An officer's badge decorates the front of a robot's cap, centred 1,507 mm above the floor, and will carry a painted emblem that must be recognised from a few metres. The cap is curved both ways there: from the badge's centre it falls back by 1.2 to 1.3 mm at 18 mm to either side, and by 1.5 to 2 mm at 24 mm above and below. A camera window of 25 mm diameter has its centre 48 mm lower and must stay clear. The badge is fixed to a painted surface that cannot be drilled. It carries no load, and 100 are wanted a year.

A small ornament with a curved back and no load suits printing at 100 a year. PETG is printed face down, which makes the front flat and smooth for the gold paint and the emblem.

The shield is 36 mm wide and 48 mm high. Its lower tip ends 24 mm below the centre, more than 11 mm above the camera window.

Out to about 16 mm from the centre the back is hollowed to the cap's curve with 0.1 mm for adhesive, so the badge beds on a wide area and needs no screw. Beyond that the back is flat, and the tips stand about 1 mm off the cap. It is 1.9 mm thick in the middle and up to 2.8 mm at the rim. That stands far enough out to throw a shadow line round the shield. But a fingernail can get behind the tips and pry there: extruding the blank 4.2 mm deep instead of 2.8 mm carries the hollow out to them and closes the gap, with a rim up to about 4 mm thick.

The model, in CadQuery:

```python
"""Cap badge. The origin lies on the cap's skin at the badge's centre, 1507 above the floor; z points out of the cap and y up along it."""

import math
import cadquery as cq

UP = (0, 0, 1)
GLUE = 0.1
CAP = (
    (1400, 117, 119, 121, 2.0, 2.0, 12),
    (1440, 121, 125, 123, 2.05, 2.05, 12),
    (1480, 122, 128, 123, 2.1, 2.1, 12),
    (1520, 118, 125, 120, 2.1, 2.1, 12),
    (1555, 108, 112, 110, 2.1, 2.1, 12),
    (1582, 85, 87, 87, 2.1, 2.1, 12),
    (1596, 49, 49, 49, 2.0, 2.0, 12),
    (1600, 8, 8, 8, 2.0, 2.0, 12),
)
DRAFT = 1.6  # each half leans in from the parting
BADGE_Z = 1507
BADGE = (36, 48)


def curve(xs, ys):
    """The natural cubic spline through the values ys at xs."""
    steps = [b - a for a, b in zip(xs, xs[1:])]
    rates = [(b - a) / h for a, b, h in zip(ys, ys[1:], steps)]
    lean, bend = [0], [0]
    for i in range(1, len(steps)):
        pivot = 2 * (steps[i - 1] + steps[i]) - steps[i - 1] * lean[-1]
        bend.append((6 * (rates[i] - rates[i - 1]) - steps[i - 1] * bend[-1]) / pivot)
        lean.append(steps[i] / pivot)
    bend.append(0)
    for i in range(len(steps) - 1, 0, -1):
        bend[i] -= lean[i] * bend[i + 1]

    def value(x):
        i = min(max(sum(a <= x for a in xs) - 1, 0), len(steps) - 1)
        h, t = steps[i], x - xs[i]
        return ys[i] + t * (rates[i] - h * (2 * bend[i] + bend[i + 1]) / 6) + t * t * bend[i] / 2 + t**3 * (bend[i + 1] - bend[i]) / (6 * h)

    return value


def root(rising, low, high):
    """Where a rising function passes through zero."""
    for _ in range(32):
        middle = (low + high) / 2
        low, high = (middle, high) if rising(middle) < 0 else (low, middle)
    return low


def sin(degrees):
    return math.sin(math.radians(degrees))


def cos(degrees):
    return math.cos(math.radians(degrees))


def tan(degrees):
    return math.tan(math.radians(degrees))


def columns(rows):
    """Each column of the rows as a smooth function of the way up the outline, from 0 to 1."""
    run = [0]
    for a, b in zip(rows, rows[1:]):
        run.append(run[-1] + math.dist(a[:2], b[:2]))
    return [curve([s / run[-1] for s in run], column) for column in zip(*rows)]


CAP_COLUMNS = columns(CAP)


def way_up(z):
    return root(lambda s: CAP_COLUMNS[0](s) - z, 0, 1)


def point(s, turn):
    """A point on the cap's skin, with the draft of its front half."""
    z, half, front, back, full_front, full_back, parting = (column(s) for column in CAP_COLUMNS)
    depth, full = (front, full_front) if cos(turn) > 0 else (back, full_back)
    radius = (abs(sin(turn) / half) ** full + abs(cos(turn) / depth) ** full) ** (-1 / full)
    x, y = radius * sin(turn), -radius * cos(turn)
    return cq.Vector(x * (1 + y * tan(DRAFT) / half), y + parting, z)


def outward(s, turn):
    return (point(s, turn + 0.2) - point(s, turn - 0.2)).cross(point(s + 0.001, turn) - point(s - 0.001, turn)).normalized()


def skin(inset, count=20, around=24):
    """The solid inside the cap's skin, or inside a surface that lies inset behind it."""
    rings = []
    for i in range(count):
        s = i / (count - 1)
        ring = [point(s, turn) - outward(s, turn) * inset for turn in (97.5 + 360 * k / around for k in range(around))]
        if i in (0, count - 1):
            level = sum(p.z for p in ring) / around
            ring = [cq.Vector(p.x, p.y, level) for p in ring]
        edge = cq.Edge.makeSpline(ring, periodic=True, parameters=list(range(around + 1)))
        rings.append(cq.Wire.assembleEdges([edge]))
    return cq.Solid.makeLoft(rings)


def spot(z, turn):
    """A place on the skin, with z pointing out of it."""
    s = way_up(z)
    way = outward(s, turn)
    return cq.Location(cq.Plane(origin=point(s, turn), xDir=cq.Vector(UP).cross(way), normal=way))


BADGE_PLACE = spot(BADGE_Z, 0)


def make_cap_badge():
    width, height = BADGE
    return (
        cq.Workplane("XY", origin=(0, 0, 2))
        .spline([(0, height / 2), (width / 3, height / 2.8), (width / 2, 0), (width / 3, -height / 2.5), (0, -height / 2)])
        .mirrorY()
        .extrude(-2.8)
        .cut(cq.Workplane(obj=skin(-GLUE).moved(BADGE_PLACE.inverse)))
    )


result = make_cap_badge()
```
